A linear actuator pushes a sliding carriage through a rod eye. This part carries that eye above the carriage.

- The eye is 28 mm across and 12 mm thick, with a 10.2 mm bore. Its underside must lie 30 mm above the carriage, level with the actuator's other eye.
- The carriage is 20 mm thick, with an M10 thread under the eye. One M10 screw passes down through eye and part.
- The actuator's casing hangs 19 mm below the eye's underside and passes over the carriage behind this point.
- Push and pull: 500 N in service, 900 N at most, parallel to the carriage and through the middle of the eye.
- Ten a year, for indoor use.

The screw holds this post by friction, so the post must stand firmly on its end face. The eye's middle is 30 + 6 = 36 mm above the carriage, and 900 N there tips with 32.4 N m. With an outside diameter of 30 mm, the post would tip about an edge 15 mm from the screw. The screw therefore needs 32,400 / 15 = 2.2 kN of tension against tipping, and about 900 / 0.15 = 6 kN against slipping. An M10 gives both easily.

The 30 mm diameter also supports the whole 28 mm eye. The length is 30 mm, which leaves 11 mm under the actuator's casing. An 11 mm bore clears the screw.

It is a piece of bright 6061-T6 bar, drilled, faced at both ends and anodised. All edges have 0.5 mm chamfers.

The model, in build123d:

```python
"""Short eye post."""

from functools import cache
from build123d import *

EYE_HIGH = 30
EYE_POST_D = 30
CLEAR = {4: 4.5, 5: 5.5, 6: 6.6, 8: 9, 10: 11, 12: 13.5}  # ISO 273, medium


def half_section(rows):
    """Half the section of a round piece, from rows of (diameter, z) or (diameter, z, chamfer)."""
    corners, points = [Vector(row[0] / 2, row[1]) for row in rows], []
    for k, row in enumerate(rows):
        near = corners[k - 1], corners[(k + 1) % len(rows)]
        points += [corners[k] + (p - corners[k]).normalized() * row[2] for p in near] if len(row) > 2 else [corners[k]]
    with BuildSketch(Plane.XZ) as section:
        Polygon(*points, align=None)
    return section.sketch


def ring(bore, d, long, edge=0.5):
    with BuildPart() as piece:
        revolve(half_section([(bore, 0, edge), (d, 0, edge), (d, long, edge), (bore, long, edge)]), Axis.Z)
    return piece.part


@cache
def make_short_eye_post():
    return ring(CLEAR[10], EYE_POST_D, EYE_HIGH)


result = make_short_eye_post()
```
